This roller pulls a small conveyor's belt and has to keep it running in the middle, with no guides at the edges. Datum: the shaft's axis and the middle of the belt.

- Belt: 200 wide, 2 thick, wrapped half round the roller. It runs onto a flat bed whose top is 22.5 above the shaft's axis, and must come off the roller level with that.
- Shaft: Ø16, running right through. It has two flats for set screws, 10 long and 1 deep, 80 either side of the middle.
- Torque: 7 Nm in steady running, 10 Nm peak, at 93 rpm.
- Room: 206 between the bed's side flanges.
- The roller must come off the shaft for repair.

Indoors, dusty. 200 a year.

The bed sets the diameter: Ø45 puts the roller's top level with it. A belt climbs toward the largest diameter, so the outside tapers from Ø45 to Ø44.6 over the last 50 mm at each end. The middle 104 mm stays cylindrical and gives the belt an even grip.

It is turned from thick-walled 6061 tube with a Ø16.1 bore that fits straight onto the shaft. A thin tube would be lighter, but needs two end discs pressed in and trued. This one weighs about 0.76 kg and is one piece.

Two M6 set screws on the shaft's flats carry the torque and come out for repair. At 7 mm from the axis, 10 Nm is 1.4 kN, or 0.7 kN each. The wall gives them 14 mm of depth, so they sit well under the surface and never touch the belt. The length of 204 mm leaves 1 mm at each flange.

CAD program (FreeCAD, mm):

```python
"""Drive roller."""

import FreeCAD as App
import Part
from FreeCAD import Vector

LEAD_IN = 0.5
ROLLER_D = 45
ROLLER_LENGTH = 204
ROLLER_SHAFT = 16
ROLLER_SCREWS = (-80, 80)
# the drive roller tapers to both ends, so the belt keeps to its middle
CROWN_D = 44.6
CROWN_LENGTH = 50


def turned(outside, inside):
    """Half section of a round piece, from its outside and inside as (diameter, z), both with z rising."""
    points = [Vector(d / 2, 0, z) for d, z in outside + inside[::-1]]
    return Part.Face(Part.makePolygon(points + points[:1]))


def both_ends(half):
    return [(d, -z) for d, z in half] + half[::-1]


def drive_roller_profile():
    end = ROLLER_LENGTH / 2
    bore = ROLLER_SHAFT + 0.1
    lead_in_d = CROWN_D + (ROLLER_D - CROWN_D) * LEAD_IN / CROWN_LENGTH
    outside = [(CROWN_D - 2 * LEAD_IN, end), (lead_in_d, end - LEAD_IN), (ROLLER_D, end - CROWN_LENGTH)]
    inside = [(bore + 2 * LEAD_IN, end), (bore, end - LEAD_IN)]
    return both_ends(outside), both_ends(inside)


roller = turned(*drive_roller_profile()).revolve(Vector(0, 0, 0), Vector(0, 0, 1), 360)
for z in ROLLER_SCREWS:
    roller = roller.cut(Part.makeCylinder(6 / 2, ROLLER_D / 2, Vector(0, 0, z), Vector(1, 0, 0)))

result = roller
Part.show(result)
```
